Two of these sit side by side below the touchpad of a rack console, as left and right click; that makes 6,000 a year. Please design the moving cap.

Heights are from the circuit board. The housing's top is at 10.9, and the button should lie level with it when up. It slides in an opening from 6.9 to 10.9, 29.9 x 9.4 at the bottom and a little wider at the top. It must not come out upward.

A rubber dome under its centre, 5.0 high with a knob 4.4 across, returns it and clicks at 1.2 N. Contact comes after 1.0 mm, and the dome should not be crushed by more than about 0.6 beyond that. The dome's foot is 11.4 across, on a mat 0.9 thick that lies under the whole button. A vent 1.5 wide and 0.4 high is cut into the mat's underside, along the button's centre line from end to end. Users will press anywhere along the length, sometimes hard.

The button is long and stands on one dome, so the question is what happens off-centre. The 4 mm deep guide keeps it in line, with 0.2 of play a side round a 29.5 x 9 cap, but not level: pressed at one end, it tips about 4 degrees round the far end of its flanges, 13.7 from the centre, before contact. Hard presses are caught by two feet, cross ribs 7 either side of the centre and outside the dome. They hang to 2.5 above the board and land on the 0.9 mat after 1.6 mm.

Each rib is 0.8 thick and 4 long at the tip, so that it bridges the 1.5 wide vent and bears on 1.25 of full mat at either side. Round feet 1.4 across would land right over the vent, where the mat can sag another 0.4, and a hard press could crush the dome by 1.0 beyond contact, not 0.6. With the button pressed at one end, the rib's outer edge has gone down 1.0 x (13.7 + 7.4) / 13.7 = 1.54 mm at contact, out of 1.6. That leaves only 0.06, so clicks at the ends must be tried on the first mouldings.

I mould it in ABS with 1.2 walls and 1 degree of draft. Flanges 0.8 thick at front and back catch 0.5 under the guide and hold the top level with the housing. A hollow stem, 4.2 across at the tip, reaches to 4.9 and preloads the dome by 0.1.

The ribs taper from 1.05 x 4.25 at the root to 0.8 x 4 at the tip so that they leave the mould. The top edge has a small bevel.

CAD program (FreeCAD, mm):

```python
"""Touchpad button.

The solid's z = 0 is the underside of its flanges, 6.1 above the circuit board; stem and feet reach below it.
The height constants are the console's, in which the board's top lies at 10.1 (BOARD_Z).
"""

import math

import FreeCAD as App
import Part
from FreeCAD import Vector

BOARD_T = 1.6
FLOOR_Z = 8
LINER_T = 0.5
MAT_T = 0.9
BUTTON_TRAVEL = 1
PRELOAD = 0.1
OVERTRAVEL = 0.5  # struck hard, the dome's knob gives on
BOARD_Z = FLOOR_Z + LINER_T + BOARD_T  # the keyboard board's top
DOME_H = 5
KEY_WALL = 1.2
FLANGE_T = 0.8
FLANGE_W = 0.7
DRAFT = 1
TOUCH_TOP = 21
BUTTON = (29.5, 9)
BUTTON_GUIDE = 4
FOOT_X = 7
FOOT = (0.8, 4)  # thickness and length at the tip; the mat's vent is 1.5 wide
BUTTON_Z = TOUCH_TOP - BUTTON_GUIDE - FLANGE_T
SIDES = (-1, 1)


def rounded(w, d, radius, z=0, inset=0):
    """A rectangle with rounded corners."""
    x, y = w / 2 - radius, d / 2 - radius
    centres = [Vector(x, y, z), Vector(-x, y, z), Vector(-x, -y, z), Vector(x, -y, z)]
    arcs = [
        Part.makeCircle(radius - inset, c, Vector(0, 0, 1), 90 * i, 90 * i + 90)
        for i, c in enumerate(centres)
    ]
    edges = []
    for i, arc in enumerate(arcs):
        edges.append(Part.makeLine(arcs[i - 1].Vertexes[-1].Point, arc.Vertexes[0].Point))
        edges.append(arc)
    return Part.Wire(edges)


def rectangle(w, d, x, z):
    """A rectangle centred on (x, 0)."""
    corners = [(-1, -1), (1, -1), (1, 1), (-1, 1), (-1, -1)]
    return Part.makePolygon([Vector(x + i * w / 2, j * d / 2, z) for i, j in corners])


def cap(w, d, bottom, top, slope):
    """A hollow cap from z = 0 up: its two flanges catch under the frame, its stem presses on the dome."""
    h = top - bottom
    draft = math.radians(DRAFT)

    # the sloped crown: slope wide on the top, 1.6 * slope down the drafted side
    crown_h = 1.6 * slope * math.cos(draft)
    crown_w = slope + 1.6 * slope * math.sin(draft)
    side_h = h - crown_h
    inset = side_h * math.tan(draft)
    radius = 0.8 + slope
    body = Part.makeLoft(
        [
            rounded(w, d, radius),
            rounded(w, d, radius, side_h, inset),
            rounded(w, d, radius, h, inset + crown_w),
        ],
        True,
        True,
    )
    flanges = Part.Face(rounded(w - 2, d + 2 * FLANGE_W, 1)).extrude(Vector(0, 0, FLANGE_T))

    # the hollow's ceiling is chamfered all round
    hollow_w, hollow_d, hollow_r = w - 2 * KEY_WALL, d - 2 * KEY_WALL, 0.3 + slope
    hollow_h = h - KEY_WALL
    chamfer = 0.8 * slope
    chamfer_z = hollow_h - chamfer * math.cos(draft)
    hollow = Part.makeLoft(
        [
            rounded(hollow_w, hollow_d, hollow_r),
            rounded(hollow_w, hollow_d, hollow_r, chamfer_z, chamfer_z * math.tan(draft)),
            rounded(hollow_w, hollow_d, hollow_r, hollow_h, hollow_h * math.tan(draft) + chamfer),
        ],
        True,
        True,
    )

    reach = top - KEY_WALL - BOARD_Z - DOME_H + PRELOAD
    foot = Vector(0, 0, h - KEY_WALL - reach)
    return (
        body.fuse(flanges)
        .cut(hollow)
        .fuse(Part.makeCone(2.1, 2.2, reach, foot))
        .cut(Part.makeCone(1.2, 1.1, reach, foot))
    )


button = cap(*BUTTON, BUTTON_Z, TOUCH_TOP, 0.5)
foot_h = TOUCH_TOP - KEY_WALL - BOARD_Z - MAT_T - BUTTON_TRAVEL - OVERTRAVEL - 0.1
spread = 2 * foot_h * math.tan(math.radians(DRAFT))
root_z = TOUCH_TOP - KEY_WALL - BUTTON_Z
for s in SIDES:  # feet land on the mat and bridge its vent
    tip = rectangle(FOOT[0], FOOT[1], s * FOOT_X, root_z - foot_h)
    root = rectangle(FOOT[0] + spread, FOOT[1] + spread, s * FOOT_X, root_z)
    button = button.fuse(Part.makeLoft([tip, root], True, True))

result = button.removeSplitter()
Part.show(result)
```
